- The upper floor of a robot's base; it carries the scanner and the cargo frame.
- Datum: middle of the drive axle; x sideways, y rearward. Underside 211 mm above the floor.
- Below: M6 threads in posts at (±168, 112) and pillars at (±106.5, −62) and (±106.5, −37). Polyurethane buffers with M6 studs at (±135, 58) push up with 235 N each.
- Above: four M6 posts at (±84, 24) and (±84, 100). In braking the front pair presses with 700 N each and the rear pair pulls with 480.
- Scanner: M3 on 46 × 46 about (0, −45), lead in the middle. Neck cover: M4 at (±45, 100).
- Cables need 160 × 44 at (0, 56). Aerials pass at (0 and ±40, −150). Computer plugs lie below at y −58.
- Cover ribs grip the end edges at x ±100 to ±144, y ±180. Cover sides are at x ±229.
- 1,500 a year.

Everything the deck meets is level, so a flat plate is enough, with no folds. I use 5 mm 5052-H32, which keeps weight down high in the base. It is laser cut, then drilled and tapped in a jig.

The main outline is 372 × 360 mm. Bays 184 wide and 50 deep at both ends leave edges for the ribs to grip; the front bay also clears the aerials. Ears 80 mm long reach x ±226.5 and back the cover's side walls.

The cable opening weakens the plate most. Treated as a beam between pillars and rear posts, the plate carries up to 40 N m beside that opening, or some 42 MPa. Yield is about 190. Local bending round the posts comes on top.

Two holes of 46 × 70 mm let fingers reach the computer's plugs with the deck in place.

The part in CadQuery (millimetres):

```python
"""Deck; x and y count from the middle of the drive axle, the solid's z from its underside, but the heights in PIVOT, CARRIER_Z and DECK_Z from the floor. The shells' forks grip its corners, and its ears back their side walls; the front bay clears the aerials."""

import math
import cadquery as cq

CLEAR = {3: 3.4, 4: 4.5, 5: 5.5, 6: 6.6}  # ISO 273 medium
FORKS = (100, 122, 144)
WHEEL_D = 140
AXLE_FLATS = 12
PIVOT = (-57, 142)
ROCK = 7.5
CARRIER_X = 135
CARRIER_W = 30
CARRIER_H = 100
CARRIER_Z = WHEEL_D / 2 - AXLE_FLATS / 2
PILLAR_W = 25
PILLAR_X = CARRIER_X - CARRIER_W / 2 - 1 - PILLAR_W / 2
PILLAR_HEADS = [(0, -62), (0, -37)]
BUMP_BUFFER = (25, 30, 6, 14)
POST_AT = (168, 112)
DECK_Z, DECK_T = 211, 5
DECK, DECK_R, DECK_BAY, DECK_EARS, HAND_HOLE, HAND_HOLE_AT = (372, 360), 30, (184, 50), (453, 80), (46, 70), (60, -75)
NECK_POSTS, NECK_SCREWS = [(x, y) for x in (-84, 84) for y in (24, 100)], [(-45, 100), (45, 100)]
CABLE_WAY_Y = 56
CABLE_WAY = (160, 44)
SCANNER_Y = -45
SCANNER_HOLES = 46


def grid(dx, dy, at=(0, 0)):
    return [(at[0] + i * dx / 2, at[1] + j * dy / 2) for i in (-1, 1) for j in (-1, 1)]


def both_sides(half):
    return [*half, *((-x, z) for x, z in reversed(half))]


def holes(*sets):
    """Round holes, each set as (diameter, places)."""
    pattern = cq.Workplane("XY")
    for d, places in sets:
        pattern = pattern.pushPoints(places).circle(d / 2)
    return pattern.extrude(DECK_T)


def left_and_right(places, x=0):
    return [(side * x + dx, y) for side in (-1, 1) for dx, y in places]


def rocked_to(z, height, angle):
    """The y at which the carrier's face on z meets a height, when it has rocked by the angle."""
    turn = math.radians(angle)
    return PIVOT[0] + ((height - PIVOT[1]) * math.cos(turn) - z + PIVOT[1]) / math.sin(turn)


POSTS = left_and_right([(0, POST_AT[1])], POST_AT[0])
PILLAR_TOPS = left_and_right(PILLAR_HEADS, PILLAR_X)
BUMP_STOPS = left_and_right([(0, rocked_to(CARRIER_Z + CARRIER_H, DECK_Z - BUMP_BUFFER[1], ROCK) - BUMP_BUFFER[0] / 2)], CARRIER_X)
SCANNER_SCREWS = grid(SCANNER_HOLES, SCANNER_HOLES, (0, SCANNER_Y))

bays = cq.Workplane("XY").rarray(1, DECK[1], 1, 2).rect(DECK_BAY[0], 2 * DECK_BAY[1]).extrude(DECK_T)
ears = cq.Workplane("XY").rect(*DECK_EARS).extrude(DECK_T)
cable_way = cq.Workplane("XY").center(0, CABLE_WAY_Y).slot2D(*CABLE_WAY).extrude(DECK_T)
hand_holes = (
    cq.Workplane("XY")
    .pushPoints(both_sides([HAND_HOLE_AT]))
    .rect(*HAND_HOLE)
    .extrude(DECK_T)
    .edges("|Z")
    .fillet(14)
)

deck = (
    cq.Workplane("XY")
    .rect(*DECK)
    .extrude(DECK_T)
    .edges("|Z")
    .fillet(DECK_R)
    .cut(bays)
    .union(ears)
    .edges("|Z")
    .filter(lambda e: abs(e.Center().x) < FORKS[0] or abs(e.Center().y) < DECK_EARS[1])
    .fillet(5)
    .cut(cable_way)
    .cut(hand_holes)
    .cut(holes((CLEAR[6], POSTS + PILLAR_TOPS + NECK_POSTS + BUMP_STOPS), (4, NECK_SCREWS), (CLEAR[3], SCANNER_SCREWS), (24, [(0, SCANNER_Y)])))
)

result = deck
```
